A robot's hand swings on a reducer at one side of the wrist. This part joins the reducer's output to the hand. Datum: the output's face on the swing axis; positive heights run toward the hand, x along the tool axis.
- Output: Ø150, standing at least 3 mm proud; 24 M8 threads in clusters at 60, 180 and 300°, three on radius 46 and five on 63 in each, 17 mm apart; dowel Ø8 at radius 60, 120°.
- Keep clear of the reducer's fixed case: Ø176 from height +5 on, and Ø230 with screw heads from +8 on.
- A 6 mm zeroing pin enters the rim at 236°, height −8.
- Hand: pad at height +26, x 120 to 169; four M12 threads at x 137, z ±26 and ±52; hardened dowels Ø8 at z ±39, standing out 10.
- Torque 2.4 kN m at peak, reversing.
- It must come off its dowels for service.
- Coolant and dust; 300 a year.

The output and the pad lie 26 mm apart in height, so the plate needs a thick foot. I sand-cast it in ductile iron without cores, then mill it from both sides.

Over the reducer it is 22 mm thick, with a 3 mm recess that centres it on the output. That puts its inner face 2 mm from the fixed case and 5 mm from its screw heads. The round end blends with 70 mm radii into a foot 128 mm wide.

The M12 heads sit in counterbores, with 24 mm of iron under them. At about 70 kN each, and 39 mm from the middle on average, four screws hold 4 × 70 × 0.15 × 0.039 = 1.6 kN m by friction. The dowels take the other 0.8 kN m, some 10 kN each.

One dowel has a reamed hole. The other has a slot along the line between them, so small errors in spacing don't bind. Two M6 threads draw the plate off.

CAD program (CadQuery, mm):

```python
"""Side plate.

The origin is the wrist centre, 128 from the output's face; y runs along the swing axis toward the hand.
So the output's face lies at y = -128, and a height in the brief is y + 128. Angles run from x to z.
"""

import math
import cadquery as cq


def polar(radius, angle):
    return radius * math.cos(math.radians(angle)), radius * math.sin(math.radians(angle))


def arcs(radius, count, step, middles):
    """Groups of evenly spaced spots on one circle."""
    return [polar(radius, middle + step * (k - (count - 1) / 2)) for middle in middles for k in range(count)]


def clusters(inner, outer, pitch, count, middles):
    """Three clusters of screws in two rows, one over each post of a reducer's carrier."""
    return [spot for radius, row in ((inner, count - 2), (outer, count)) for spot in arcs(radius, row, math.degrees(pitch / radius), middles)]


STOCK = 3  # machining stock on castings
DRAFT = 1
LEAD_IN = 1  # chamfer at the mouth of every seat that takes a fit
CLEARANCE = {8: 9, 12: 13.5}
DOWEL_D, DOWEL_OUT = 8, 8  # clocks each output flange
DOWEL_SLOT = 10  # length of the slot for a dowel that only clocks what a pilot or a first dowel locates
ZERO_PIN, ZERO_DEPTH = 6, 8  # an axis is zeroed, as drawn, where a gauge enters two reamed holes, one on each side of its joint
FLANGE_D, CARRIER_D = 230, 150
CARRIER_SPOTS = clusters(46, 63, 17, 5, (60, 180, 300))
CARRIER_DOWEL = polar(60, 120)
SIDE_Y = -128
ZERO_5 = 236
HAND_PAD_X = 120
HAND_PAD_Y = -102
SIDE_R, SIDE_FACE, SIDE_TIP, SIDE_W = 92, -150, 154, 128
SIDE_SPOTS, SIDE_SEAT, SIDE_DOWELS = [(137, z) for z in (-52, -26, 26, 52)], -126, [(137, -39), (137, 39)]
SIDE_PULLERS = [(14, SIDE_FACE, -18), (137, -137, 0)]  # threads by which it is drawn off its dowels
SIDE_RIM = SIDE_Y + 3
SIDE_PARTING = SIDE_RIM + STOCK
CORNER, NECK = 6, 70


def facing(y, x=0, z=0):
    """A workplane in (x, z) that looks along -y."""
    return cq.Workplane("XZ", origin=(x, y, z))


def turned(points):
    """Revolves (radius, y) about y."""
    return cq.Workplane("XY").polyline(points).close().revolve(360, (0, 0, 0), (0, 1, 0))


def drill(origin, normal, d, depth, tap=0, tap_depth=0):
    """A drill that enters against the normal, with its pointed tip."""
    r = d / 2
    mouth = [(tap / 2, 0), (tap / 2, -tap_depth), (r, -tap_depth)] if tap else [(r, 0)]
    body = (
        cq.Workplane("XZ")
        .polyline([(0, 0), *mouth, (r, -depth), (0, -depth - 0.6 * r)])
        .close()
        .revolve(360, (0, 0, 0), (0, 1, 0))
    )
    x_dir = (1, 0, 0) if normal[1] else (0, 1, 0)
    return cq.Workplane(obj=body.val().moved(cq.Plane(origin, x_dir, normal).location))


def side_plate_casting():
    r, w = SIDE_R + 1, SIDE_W / 2
    # centre of the neck's fillet, and where it meets the round end
    neck_x, neck_z = math.sqrt((r + NECK) ** 2 - (w + NECK) ** 2), w + NECK
    meet_x, meet_z = neck_x * r / (r + NECK), neck_z * r / (r + NECK)
    plate = (
        facing(SIDE_PARTING)
        .moveTo(neck_x, -w)
        .lineTo(SIDE_TIP - CORNER, -w)
        .tangentArcPoint((SIDE_TIP, -w + CORNER), relative=False)
        .lineTo(SIDE_TIP, w - CORNER)
        .tangentArcPoint((SIDE_TIP - CORNER, w), relative=False)
        .lineTo(neck_x, w)
        .tangentArcPoint((meet_x, meet_z), relative=False)
        .threePointArc((-r, 0), (meet_x, -meet_z))
        .tangentArcPoint((neck_x, -w), relative=False)
        .close()
        .extrude(SIDE_PARTING - SIDE_FACE - 4, taper=2)
    )
    boss = turned([(0, SIDE_FACE - STOCK), (SIDE_R - 3, SIDE_FACE - STOCK), (SIDE_R - 1, SIDE_FACE + 5), (0, SIDE_FACE + 5)])
    foot = (
        cq.Workplane("ZX", origin=((SIDE_TIP + HAND_PAD_X + 1) / 2, SIDE_PARTING, 0))
        .placeSketch(cq.Sketch().rect(SIDE_W, SIDE_TIP - HAND_PAD_X - 1).vertices().fillet(CORNER))
        .extrude(HAND_PAD_Y + STOCK - SIDE_PARTING, taper=DRAFT)
    )
    slant = (
        cq.Workplane("XY")
        .polyline([(SIDE_TIP - 30, SIDE_FACE), (SIDE_TIP + 5, SIDE_FACE), (SIDE_TIP + 5, SIDE_RIM + 1)])
        .close()
        .extrude(100, both=True)
    )
    return plate.union(boss).union(foot).cut(slant)


piece = side_plate_casting()

# inner face and carrier 5 seat
seat_r, face_r = CARRIER_D / 2, FLANGE_D / 2 + 3
piece = piece.cut(
    turned(
        [
            (0, SIDE_Y),
            (seat_r, SIDE_Y),
            (seat_r, SIDE_RIM - LEAD_IN),
            (seat_r + LEAD_IN, SIDE_RIM),
            (face_r, SIDE_RIM),
            (face_r, SIDE_PARTING + 1),
            (0, SIDE_PARTING + 1),
        ]
    )
)

# foot
piece = piece.cut(facing(HAND_PAD_Y, 138).rect(40, SIDE_W + 4).extrude(-(STOCK + 2)))

# slot for the second dowel
slot_x, slot_z = SIDE_DOWELS[1]
piece = piece.cut(cq.Workplane("ZX", origin=(slot_x, HAND_PAD_Y, slot_z)).slot2D(DOWEL_SLOT, DOWEL_D).extrude(-12))

# screw seats, counterbores and spot face
piece = piece.cut(facing(SIDE_FACE).circle(SIDE_R + 1).extrude(STOCK + 1))
piece = piece.cut(facing(SIDE_SEAT).pushPoints(SIDE_SPOTS).circle(20 / 2).extrude(24))
piece = piece.cut(facing(SIDE_PULLERS[1][1], SIDE_PULLERS[1][0], SIDE_PULLERS[1][2]).circle(9 / 2).extrude(12))

# clearance holes for the carrier's screws and the hand's
piece = piece.cut(facing(SIDE_Y).pushPoints(CARRIER_SPOTS).circle(CLEARANCE[8] / 2).extrude(SIDE_Y - SIDE_FACE + 1))
piece = piece.cut(facing(HAND_PAD_Y).pushPoints(SIDE_SPOTS).circle(CLEARANCE[12] / 2).extrude(HAND_PAD_Y - SIDE_SEAT + 1))

# reamed dowel holes
piece = piece.cut(drill((CARRIER_DOWEL[0], SIDE_Y, CARRIER_DOWEL[1]), (0, 1, 0), DOWEL_D, DOWEL_OUT + 2))
piece = piece.cut(drill((SIDE_DOWELS[0][0], HAND_PAD_Y, SIDE_DOWELS[0][1]), (0, 1, 0), DOWEL_D, 12))

# M6 puller threads
for spot in SIDE_PULLERS:
    piece = piece.cut(drill(spot, (0, -1, 0), 5, 14, tap=6, tap_depth=12))

# zero hole
zero_x, zero_z = polar(SIDE_R + 1, ZERO_5)
piece = piece.cut(drill((zero_x, SIDE_Y - 8, zero_z), (zero_x, 0, zero_z), ZERO_PIN, ZERO_DEPTH))

result = piece
```
